Each end of a servo motor's laminated rotor core needs an end piece that spreads the rivets' clamping and gives metal to drill away when the rotor is balanced. The core is 86 mm across, with magnets outside that diameter. The shaft seat is 50.06 mm. Three 5 mm rivets run through on a 67 mm circle, 120° apart, with heads 8.75 mm across. At the front, a shaft collar leaves 5 mm between itself and the core. The stator bore the rotor passes through is 95.4 mm.

The piece must not lead the magnets' flux round the end of the core. It turns at up to 3000 rpm and at up to about 120 °C. Two per motor, so 8,000 a year.

Steel here would give the magnets' flux a short way round, so the ring is aluminium, 6061-T6, which also drills cleanly for balancing.

It fills the 5 mm between collar and core, and that thickness keeps the thin end sheets flat under the rivet heads. The outside is 86 mm, equal to the core: it supports the sheets to their edge, yet stays below the magnets and passes the stator with 4.7 mm all round. Outside the rivet heads a band nearly 5 mm wide is free for balancing holes, at the largest radius where they count most.

The 50 mm bore presses on the seat by 0.06 mm when cold. At 120 °C nearly all of that is gone, and the rivets hold the ring to the core. Three 5.1 mm holes take the rivets. The ring is turned and parted from tube, with 0.5 mm chamfers, and then drilled.

The model, in FreeCAD:

```python
"""Balance ring."""

from math import cos, radians, sin

import FreeCAD as App
import Part
from FreeCAD import Vector

LEAD_IN = 0.5
ROTOR_D = 86.0
ROTOR_BORE = 50.0
ROTOR_HOLE_D = 5.1
ROTOR_HOLE_PCD = 67.0
BALANCE_T = 5.0


def polar(radius, angle):
    return radius * cos(radians(angle)), radius * sin(radians(angle))


def circle_of(pcd, count, start=0.0):
    return [polar(pcd / 2, start + 360 * k / count) for k in range(count)]


RIVETS = circle_of(ROTOR_HOLE_PCD, 3)


def ring(bore, outside, z0, z1, edge):
    """A ring, with its four edges chamfered by edge."""
    r0, r1 = bore / 2, outside / 2
    section = Part.makePolygon([
        Vector(r0 + edge, 0, z0),
        Vector(r1 - edge, 0, z0),
        Vector(r1, 0, z0 + edge),
        Vector(r1, 0, z1 - edge),
        Vector(r1 - edge, 0, z1),
        Vector(r0 + edge, 0, z1),
        Vector(r0, 0, z1 - edge),
        Vector(r0, 0, z0 + edge),
        Vector(r0 + edge, 0, z0),
    ])
    return Part.Face(section).revolve(Vector(0, 0, 0), Vector(0, 0, 1), 360)


def holes(places, d, z0, z1):
    return [Part.makeCylinder(d / 2, z1 - z0, Vector(x, y, z0)) for x, y in places]


balance = ring(ROTOR_BORE, ROTOR_D, 0, BALANCE_T, LEAD_IN)
balance = balance.cut(holes(RIVETS, ROTOR_HOLE_D, 0, BALANCE_T))

result = balance
Part.show(result)
```
